- Sliding double gear in a gear shaper's speed gearbox. It drives the lay shaft through one of two fixed gears.
- Datum: outer face of the larger fixed gear; distances run along the shafts, which are 224 mm apart.
- Fixed gears, module 4, 20°: 92 teeth from 0 to 22 mm, and 62 teeth from 96 to 118 mm. The two must never be engaged together.
- Splined shaft: eight splines, 41.96 mm minor and 47.6 mm major diameter, 7.88 mm wide.
- A fork, 27.8 mm thick, moves the piece 46 mm. Its jaw is 64 mm wide.
- Another sliding gear comes as near as 123 mm.
- Load: 4.7 kW at 834 rev/min, which is 54 N m; up to 1,574 rev/min at less torque.
- Shifted at rest, at any tooth position. Dripped oil, 10,000 hours.
- 40 a year.

At 224 mm the two pairs must each add up to 112 teeth, so the cluster has 20 and 50 teeth of module 4. Both are 22 mm wide, like their mates.

The fork's groove between them is 28 mm wide, which makes the piece 72 mm long. The fixed gears stand 74 mm apart, so in mid-shift there is 1 mm free at each end, and one pair is always out before the other enters.

The outer ends of the teeth narrow over 2.4 mm to a ridge, so they turn their mates into mesh instead of butting. The inner ends are square, for the fork to push on.

The neck is 62 mm in diameter. It clears the fork's jaw, and lies below the small gear's 70 mm root, so the cutting tool can run out over it. Under that root 11 mm of steel remain outside the splines.

The small gear carries 54/0.04 = 1.35 kN on the 17.2 mm where both gears' teeth are full. With a form factor of 0.32 that is 1,350/(17.2 × 4 × 0.32) = 61 N/mm² at the tooth root.

It is turned and broached from 16MnCr5. The large gear is hobbed, but the small one is shaped: a module 4 hob is some 80 mm across, so at the end of its cut it would reach 40 mm past the small gear, over the 28 mm groove and into the large one. The piece is then case-hardened against wear and shifting knocks. The spline lands are honed afterwards so that it slides.

The part in CadQuery (millimetres):

```python
"""Sliding double gear, along z. The small gear's outer end is on z = 0: at the brief's datum when that gear is in mesh, 46 mm from it when the large one is."""

import math
import cadquery as cq


def polar(r, degrees):
    return r * math.cos(math.radians(degrees)), r * math.sin(math.radians(degrees))


PRESSURE = math.radians(20)
BACKLASH = 0.05
COARSE = 4
FACE = 22
CLUSTER_GAP = 28
SECOND_PAIRS = ((20, 92), (50, 62))
CLUSTER_SPLINE = (8, 42, 48, 8)
CLUSTER_L = 2 * FACE + CLUSTER_GAP
CLUSTER_NECK = 62
TOOTH_POINT, TOOTH_RIDGE = 0.6, 0.05  # teeth that slide into mesh are pointed over so many modules, to this part of their thickness


def splines(size, length):
    """Straight splines, ISO 14: size is (count, minor diameter, major diameter, width)."""
    count, minor, major, width = size
    key = cq.Workplane("XY").box(major + 2, width, length, centered=(True, True, False))
    keys = key
    for k in range(1, count // 2):
        keys = keys.union(key.rotate((0, 0, 0), (0, 0, 1), 360 / count * k))
    return (
        keys.intersect(cq.Workplane("XY").circle(major / 2).extrude(length))
        .union(cq.Workplane("XY").circle(minor / 2).extrude(length))
    )


def half_tooth(m, teeth, radius):
    """Half the angle, in radians, that an involute tooth takes at a radius."""
    base = m * teeth / 2 * math.cos(PRESSURE)
    roll = math.acos(min(base / radius, 1))
    return (math.pi / 2 - BACKLASH) / teeth + math.tan(PRESSURE) - PRESSURE - math.tan(roll) + roll


def toothed(plane, teeth, flank):
    """A gear's outline with a tooth on +x; flank is three or four (radius, half angle) from root to tip."""
    outline = plane
    for k in range(teeth):
        mid = 2 * math.pi * k / teeth
        rise, fall = ([polar(r, math.degrees(mid + side * a)) for r, a in flank] for side in (-1, 1))
        outline = outline.lineTo(*rise[0]) if k else outline.moveTo(*rise[0])
        if len(flank) == 4:
            outline = outline.lineTo(*rise[1])
        outline = (
            outline.threePointArc(rise[-2], rise[-1])
            .threePointArc(polar(flank[-1][0], math.degrees(mid)), fall[-1])
            .threePointArc(fall[-2], fall[-3])
        )
        if len(flank) == 4:
            outline = outline.lineTo(*fall[0])
    return outline.close().val()


def gear_section(plane, m, teeth, thickness=1):
    pitch = m * teeth / 2
    root, base = pitch - 1.25 * m, pitch * math.cos(PRESSURE)
    radii = [root, base, pitch, pitch + m] if base > root + 0.3 else [root, pitch, pitch + m]
    fillet_angle = 0.07 * m / root if base > root + m / 2 else 0  # the cutter's tip widens a small pinion's teeth at the root
    return toothed(plane, teeth, [(r, thickness * (half_tooth(m, teeth, r) + fillet_angle * (r == root))) for r in radii])


def sliding_spur(m, teeth, square, pointed, phase=0):
    """Spur teeth from z = square to z = pointed, where each ends in a ridge that turns its mate into mesh."""
    shoulder = pointed - math.copysign(TOOTH_POINT * m, pointed - square)
    full, ridge = (
        gear_section(cq.Workplane("XY").transformed(offset=(0, 0, z), rotate=(0, 0, phase)), m, teeth, part)
        for z, part in ((shoulder, 1), (pointed, TOOTH_RIDGE))
    )
    lengths = (
        cq.Solid.extrudeLinear(full, [], cq.Vector(0, 0, square - shoulder)),
        cq.Solid.makeLoft([full, ridge], True),
    )
    faces = [face for length in lengths for face in length.Faces() if abs(face.Center().z - shoulder) > 0.01]
    return cq.Workplane(obj=cq.Solid.makeSolid(cq.Shell.makeShell(faces)))


def cluster(m, teeth):
    body = cq.Workplane("XY", origin=(0, 0, FACE)).circle(CLUSTER_NECK / 2).extrude(CLUSTER_GAP)
    for count, span in zip(teeth, ((FACE, 0), (CLUSTER_L - FACE, CLUSTER_L))):
        body = body.union(sliding_spur(m, count, *span, 180 / count))
    return body.cut(splines(CLUSTER_SPLINE, CLUSTER_L))


result = cluster(COARSE, [driver for driver, _ in SECOND_PAIRS])
```
